- Holds a robot's cable harness where it loops from the column to the moving lower arm.
- Datum: shoulder axis; x along the arm to the elbow, y to the back, mm.
- Arm: a cast post inside the open hub, flat top 44 × 20, centred at (106, −61), its long side pointing at the axis.
- Harness: sleeve 48 thick in two bought clamps, each with one M6 thread in its foot. Centres at (42, −8) and 40 further on, along a line at −25° to x.
- The loop swings with the arm and pulls up to 300 N in any direction.
- Hub recess: 150 radius. Screws at its floor are reached only with this part removed.
- Oil mist; 200 a year.

The clamps sit up to 83 mm from the post, so this is a small cantilever: 300 N × 83 mm = 25 N m. Even if only 40 mm of the plate's width carries it beside the narrow post, 6 mm steel sees about 104 MPa, low enough for a load that reverses with every move.

Since post top and clamp feet can share one plane, the plate stays flat and needs no bend. It is a five-sided blank with 14 mm corner radii, which keeps inside the 150 mm recess.

Two M8 screws, 22 mm apart along the post, hold it and stop it from turning; taking them out frees plate and clamps together, to reach the hub's floor. Two 6.6 mm holes take the clamps' M6 screws. With two clamps in line the sleeve cannot swivel, and the loop always bends at the same place.

S235 is laser-cut, tumbled so that no edge can cut a cable, and painted.

The model, in OpenSCAD:

```openscad
// Shoulder plate.

$fn = 96;

CLEAR_M6 = 6.6;
CLEAR_M8 = 9;
SHOULDER_POST = [122, 0];
SHOULDER_POST_ANGLE = -30;
POST_SCREWS = [-11, 11];
SHEET_T = 6;
SHOULDER_PLATE = [[120, 82], [60, 128], [10, -84], [92, -112], [136, -56]];
CORNER_R = 14;
SHOULDER_PLATE_CLAMPS = [0, 40];

module outline(points, r) {
    offset(r = r) offset(delta = -r) polygon(points);
}

module screws() {
    rotate(SHOULDER_POST_ANGLE)
        translate(SHOULDER_POST)
            for (x = POST_SCREWS)
                translate([x, 0]) circle(d = CLEAR_M8);
}

module clamps() {
    translate([42, -8])
        rotate(-25)
            for (x = SHOULDER_PLATE_CLAMPS)
                translate([x, 0]) circle(d = CLEAR_M6);
}

linear_extrude(height = SHEET_T)
    difference() {
        outline(SHOULDER_PLATE, CORNER_R);
        screws();
        clamps();
    }
```
